Where a camera mast passes through a robot's plastic deck cover, the cover needs holding down round its cut hole, in plain sight. Origin: the mast's axis, y forward.

- The cover is 3 mm thick and lies on a metal plate. It has a 31.5 mm hole round the mast.
- The mast's own flange, 30 mm in diameter, stands on the metal plate and rises 7 mm above the cover. The mast sways when knocked; none of that load may reach this part or the cover.
- M5 threads in the metal plate, under holes in the cover, at (±34, 4) and (±34, -52).
- Payload plugs, 25 mm in diameter, stand at (±132, -40). The cover's flat top ends at y 26 in front, and a computer begins at y -163.
- Hands and cables brush over it.
- 100 needed a year.

Since the mast stands on the plate below, this is only a trim plate and clamp, and 1.52 mm aluminium sheet is enough. It is laser cut, tumbled so that hands and cables meet no sharp edge, and clear anodised.

Its central hole is 31.5 mm, the same as the cover's. That leaves 0.75 mm round the mast's flange, so the plate goes on from above and the mast does not press on it.

Four 5.5 mm holes match the M5 threads. The screws pull the cover onto the metal both beside the mast and 52 mm behind it.

The outline is two cross bars, 176 x 38 mm round the mast and 196 x 44 mm behind it, joined by a web 70 mm wide; each bar takes two of the screws. The bars lie over the cover to each side. The longer one ends 98 mm out, about 21 mm short of the payload plugs, and the front edge stops 3 mm short of the end of the cover's flat top.

The model, in FreeCAD:

```python
"""Mast foot."""

import FreeCAD as App
import Part
from FreeCAD import Vector


def pairs(*spots):
    """Each (x, y), left and right."""
    return [(side * x, y) for x, y in spots for side in (-1, 1)]


ALU = 1.52
CLEAR = {3: 3.4, 4: 4.5, 5: 5.5, 6: 6.6, 8: 9}
FOOT_T, FOOT_BARS, FOOT_WEB = ALU, [(4, 176, 38), (-52, 196, 44)], 70  # a trim plate, which holds the cover down round the mast
FOOT_HOLES = pairs((34, 4), (34, -52))
STUB_WAY = 31.5


def upright_edges(shape):
    return [e for e in shape.Edges if e.BoundBox.ZLength > FOOT_T / 2]


def holes(piece, spots, d):
    """Upright through holes in the piece."""
    drills = [Part.makeCylinder(d / 2, FOOT_T + 2, Vector(x, y, -1)) for x, y in spots]
    return piece.cut(drills)


bars = []
for y, width, depth in FOOT_BARS:
    bar = Part.makeBox(width, depth, FOOT_T, Vector(-width / 2, y - depth / 2, 0))
    bars.append(bar.makeFillet(3, upright_edges(bar)))
web = Part.makeBox(FOOT_WEB, FOOT_BARS[0][0] - FOOT_BARS[1][0], FOOT_T,
                   Vector(-FOOT_WEB / 2, FOOT_BARS[1][0], 0))
foot = web.multiFuse(bars).removeSplitter()
foot = foot.makeFillet(3, [e for e in upright_edges(foot)
                           if abs(abs(e.CenterOfMass.x) - FOOT_WEB / 2) < 0.1])
foot = holes(foot, [(0, 0)], STUB_WAY)
foot = holes(foot, FOOT_HOLES, CLEAR[5])

result = foot
Part.show(result)
```
